Each inner disc brush of a street sweeper hangs on a carriage that an actuator raises and lowers. This part guides the carriage; a second, looser guide 96 mm away only stops it from turning.

Given:
- The guide is fixed upright in the chassis and has two PTFE-lined bushes, 16.08 mm bore as fitted, 196 mm over their outer faces.
- Stroke is 80 mm. The carriage, an 8 mm plate with a 9 mm hole, is fixed below and stops against the lower bush. A 34 mm washer is fixed on top and stops against the upper one.
- The brush's 20 N m peak torque puts 210 N sideways on the lower end. The hanging unit adds a 12 N m tilting moment.
- Water, grit and salt get at it; there is no greasing.
- Slow moves, some dozens a day.
- Two in each machine, 400 a year.

With the carriage right down, 80 mm of rod stands out below the lower bush. The bending there is 210 × 0.08 + 12 = 29 N m. On a 15.95 mm rod that makes 72 MPa, about a third of 304 stainless steel's yield.

Stainless matters more than strength. A plated rod would rust where grit scratches it and then wear the bushes' lining. 304 is soft, but the moves are slow and few.

The diameter is ground to 15.95 mm, which leaves 0.13 mm in the bushes: free to slide with dirt about, and close enough to guide. The length is 196 + 80 = 276 mm, so carriage and washer are themselves the end stops.

Both ends are tapped M8, 20 mm deep, for one screw through the carriage and one through the washer. Without shoulders the rod can be sawn from bar, and it slides into its guide from either end. With only 0.13 mm of play, square and sharp ends would scrape the bushes' lining on the way in, so each end has a smooth 1 mm chamfer. That still leaves a face 13.95 mm across to seat round the carriage's 9 mm hole.

CAD program (FreeCAD, mm):

```python
"""Guide rod."""

import math
import FreeCAD as App
import Part
from FreeCAD import Vector

PITCH = {3: 0.5, 4: 0.7, 5: 0.8, 6: 1, 8: 1.25, 10: 1.5}
ROD_D = 16
ROD_L = 276
ROD_PLAY = (1, 0.05)
ROD_LEAD = 1  # smooth chamfer on each end, which spares the bushes' lining


def tan(degrees):
    return math.tan(math.radians(degrees))


def drill(part, places, d, depth):
    """The part with holes, each from a point along a direction."""
    for point, direction in places:
        part = part.cut(Part.makeCylinder(d / 2, depth, point, direction))
    return part


def tap(part, places, d, depth):
    """The part with blind tapped holes, with the drill's run-on and point."""
    core = d - PITCH[d]
    core_depth = depth + 3 * PITCH[d]
    part = drill(part, places, d, depth)
    part = drill(part, places, core, core_depth)
    for point, direction in places:
        tip = Part.makeCone(core / 2, 0, core / 2 / tan(59),
                            point + direction * core_depth, direction)
        part = part.cut(tip)
    return part


play = ROD_PLAY[1]

rod = Part.makeCylinder((ROD_D - play) / 2, ROD_L)
rod = rod.makeChamfer(ROD_LEAD, [e for e in rod.Edges if isinstance(e.Curve, Part.Circle)])
rod = tap(rod, [(Vector(0, 0, 0), Vector(0, 0, 1)), (Vector(0, 0, ROD_L), Vector(0, 0, -1))], 8, 20)

result = rod
Part.show(result)
```
